The equipment deck of a small indoor robot stands on four posts above the chassis. We need 20 posts a year.

- Below: the flat top of a 40 mm wide chassis profile. Take this face as z = 0.
- Above: the underside of a 30 mm wide deck profile, at z = 69 mm, crossing the lower one at right angles.
- Both profiles have 8 mm slots along their middle, for M6 slot nuts.
- Beside the foot: the chassis profile runs from front to back. A 4 mm tie plate lies on it 6 mm behind each front post, and a mast stands against the back of the right rear post.
- The deck and its load weigh about 18 kg. On an uneven lift one post may carry half of that. Someone may also push the deck sideways with 100 N.
- Labs move the deck and hang cables and small boxes from whatever is near, so no position should be final.

The post carries about 90 N downwards, which is nothing for any metal section. What matters is that it can be fixed and moved without new holes. I use 30 mm slotted profile in 6063, sawn to 69 mm. It matches the width of the deck profile and stands inside the 40 mm face below.

The 8 mm slot on all four sides takes M6 slot nuts, as its neighbours do, so bought corner brackets can hold it: one at the foot on the front face, and one under the deck on a side face. The chassis slot also runs on behind the post, but there the tie plate or the mast leaves no room for a 28 mm bracket on three of the four. The post's slots also give the labs somewhere to hang things. The section has about 400 mm² of metal, so 90 N is 0.2 MPa.

Both ends are plain saw cuts. They must be square and all four posts equally long, or the deck rocks, so I cut a set against one stop. The core hole stays untapped, since no screw enters the ends.

CAD program (build123d, mm):

```python
"""Deck post."""

from build123d import *

CLEAR = {2.5: 2.9, 3: 3.4, 4: 4.5, 5: 5.5, 6: 6.6}
SINK = {2.5: 5, 3: 6, 4: 7.5, 5: 9, 6: 11}
BEAM = 40
BEAM_Z = 180
FRAME_TOP = BEAM_Z + BEAM / 2
RAIL = 30
RAIL_Z = 284
POST_L = RAIL_Z - RAIL / 2 - FRAME_TOP
SLOT = 8  # slot 8 profiles, for M6 hammer nuts
GROOVE = {BEAM: (4.5, 20, 12.2, 6.8, 3), RAIL: (2.1, 16.5, 9, 5, 2)}  # lip, width, depth, core hole, corner radius
DOWN = (Align.CENTER, Align.CENTER, Align.MAX)
FLIP = Rot(180, 0, 0)
TO_X = Rot(0, 90, 0)


def drill(places, d, depth):
    with Locations(*places):
        Cylinder(d / 2, depth, align=DOWN, mode=Mode.SUBTRACT)


def counterbore(places, d, depth, sunk):
    drill(places, CLEAR[d], depth)
    drill(places, SINK[d], sunk)


def profile_section(size):
    lip, width, depth, core, corner = GROOVE[size]
    top, knee = size / 2, lip + 2.5
    side = [(top, SLOT / 2), (top - lip, SLOT / 2), (top - lip, width / 2), (top - knee, width / 2), (top - depth, width / 2 - depth + knee)]
    with BuildSketch() as section:
        RectangleRounded(size, size, corner)
        Circle(core / 2, mode=Mode.SUBTRACT)
        with GridLocations(0.76 * size, 0.76 * size, 2, 2):
            Circle(size / 20, mode=Mode.SUBTRACT)
        with PolarLocations(0, 4):
            Polygon(*side, *[(x, -y) for x, y in reversed(side)], align=None, mode=Mode.SUBTRACT)
    return section.sketch


size = RAIL
length = POST_L
tapped = ()
bolted = ()

with BuildPart() as bar:
    extrude(profile_section(size), amount=length)
    for end in tapped:
        drill([Pos(0, 0, end) if end else FLIP], 6, 16)
    for z in bolted:
        counterbore([Pos(size / 2, 0, z) * TO_X], 6, size, GROOVE[size][2])

result = bar.part
```
